The hand lever of a tilting cooking head needs a shank that also houses its latch, 1,000 a year, washed down daily and pulled with up to 200 N across its length at a ball 266 mm from the tilt axis. Measured from that axis, the shank is held in a 16.2 mm socket from 40 to 52 mm; inside it move a 9.5 mm plunger that ends at 135 and, beyond it, a spring of 9 mm diameter, which rests on the ball's M12 stud at 234, and the ball's flat face sits at 249. Outside it slides a sleeve of 16.5 mm bore, joined to the plunger by a 4 mm cross pin at 127 that must travel 6 mm outward and no further, and that lies square to the plane in which the lever is pulled.

Socket and sleeve allow 16 mm outside, and the plunger needs 10 mm inside, so the shank is 304 tube with a 3 mm wall. The highest stress is at the socket's mouth: 200 N x 214 mm / 341 mm3 = 126 MPa, below the yield of 304.

Faced to length on the lathe, it runs from 40 to 249 mm. The 10 mm bore suits an M12 thread with hardly any extra cutting, and the thread is 18 mm deep for a stud that enters 15.

The cross pin needs a slot through both walls. It is 4.3 mm wide and lies along the neutral plane of the lever's bending, where removing metal costs almost no strength. Its outer end is at 135 mm, so the pin meets it after exactly 6 mm. At the inner end 1.3 mm stays free, so that the plunger seats on its own shoulder and not on the pin.

CAD program (FreeCAD, mm):

```python
"""Lever tube. z is the distance from the tilt axis. The cross pin's slot lies in the neutral plane; the top is tapped M12 for the ball's stud."""

import FreeCAD as App
import Part
from FreeCAD import Vector

LUG_FLOOR = 40
TUBE_D = 16
TUBE_BORE = 10
TUBE_END = 249
LIFT = 6
PIN_R = 127
PIN_SLOT_W = 4.3
BALL_STUD = 15


def cylinder(d, z0, z1):
    """A cylinder of diameter d about Z, from z0 to z1."""
    return Part.makeCylinder(d / 2, z1 - z0, Vector(0, 0, z0))


def slot(middle, length, width):
    """A slot along Z, cut through the tube along X; length is between its end centres."""
    x, r = -TUBE_D, width / 2
    z0, z1 = middle - length / 2, middle + length / 2
    a, b = Vector(x, -r, z0), Vector(x, -r, z1)
    c, d = Vector(x, r, z1), Vector(x, r, z0)
    wire = Part.Wire([
        Part.LineSegment(a, b).toShape(),
        Part.Arc(b, Vector(x, 0, z1 + r), c).toShape(),
        Part.LineSegment(c, d).toShape(),
        Part.Arc(d, Vector(x, 0, z0 - r), a).toShape(),
    ])
    return Part.Face(wire).extrude(Vector(2 * TUBE_D, 0, 0))


TUBE_THREAD = BALL_STUD + 3
PIN_SLOT = (PIN_R + LIFT / 2 - 0.65, LIFT + 1)                   # middle, and between its end centres

tube = cylinder(TUBE_D, LUG_FLOOR, TUBE_END)
tube = tube.cut(cylinder(TUBE_BORE, LUG_FLOOR, TUBE_END))
tube = tube.cut(cylinder(12, TUBE_END - TUBE_THREAD, TUBE_END))
tube = tube.cut(slot(PIN_SLOT[0], PIN_SLOT[1], PIN_SLOT_W))

result = tube
Part.show(result)
```
